Cover for the knives of a planer while a board is pushed across them. It reaches over the table from a holder at the front, and the user slides it in or out to suit the board's width.

Across the machine, from its middle:

- Knives from −127 to +127 mm; fence face at +123 mm.
- Holder from −156 to −134.5 mm. It guides the guard by its long edges and clamps it with a knob from above.
- The guard must reach within 5 mm of the fence and draw back to leave 240 mm open in front of it.
- An end cap covers 8 mm at each end and stops the slide.

Along the feed, the gap between the tables runs from −16 to +19.4 mm from the cutter's axis. The guard's centre moves from +10 to −22 mm as it is raised. A hand may press on the far end with 100 N. 4,000 a year.

One section along its whole length, guided by its edges, calls for an extrusion: 6063-T6, sawn and drilled for the caps' screws.

When the guard is raised, its centre stands 22 mm to one side, so it has to reach 41.4 mm from its own centre to span the gap. At 100 mm wide it reaches 50. If pushed right down, its edges land on the tables and the arch stays above the knives.

The arch is 17 mm high with a 2.5 mm crown, which gives a second moment of about 6,800 mm⁴. With 100 N at the far end, 253 mm from the holder, it bends by 1.1 mm at 41 MPa. A flat strip of the same weight would be far softer. The sloping flanks also let the hands slide over it. They don't lift it over a board, whose end would butt against the upright 5 mm edge, so the guard is set above the board first.

It is 297 mm long: from 4.5 mm short of the fence, through the holder, to a cap in front. Drawn out until the far cap meets the holder, it leaves 247 mm open and covers only the last 3 mm of the knives.

The model, in CadQuery:

```python
"""Bridge guard: x along the feed from its centre, y up from its lower edges, z toward the front.

z = 0 is the end at the fence, +118.5 mm from the machine's middle when the guard is pushed in.
"""

import cadquery as cq

CAP_PILOT = (2.3, 9)
BRIDGE_L = 297
CAP_DEEP = 8
BRIDGE = [(50, 0), (50, 5), (18, 17), (-18, 17), (-50, 5), (-50, 0), (-46, 0), (-46, 3.8), (-17.5, 14.5), (17.5, 14.5), (46, 3.8), (46, 0)]

BRIDGE_SCREWS = [(0, z) for z in (CAP_DEEP / 2, BRIDGE_L - CAP_DEEP / 2)]  # hold the caps, which stop the slide
BRIDGE_WALL = BRIDGE[2][1] - BRIDGE[8][1]

bridge = cq.Workplane("XY").polyline(BRIDGE).close().extrude(BRIDGE_L)

pilots = (
    cq.Workplane("XZ", origin=(0, BRIDGE[2][1], 0))
    .pushPoints(BRIDGE_SCREWS)
    .circle(CAP_PILOT[0] / 2)
    .extrude(BRIDGE_WALL)
)

result = bridge.cut(pilots)
```
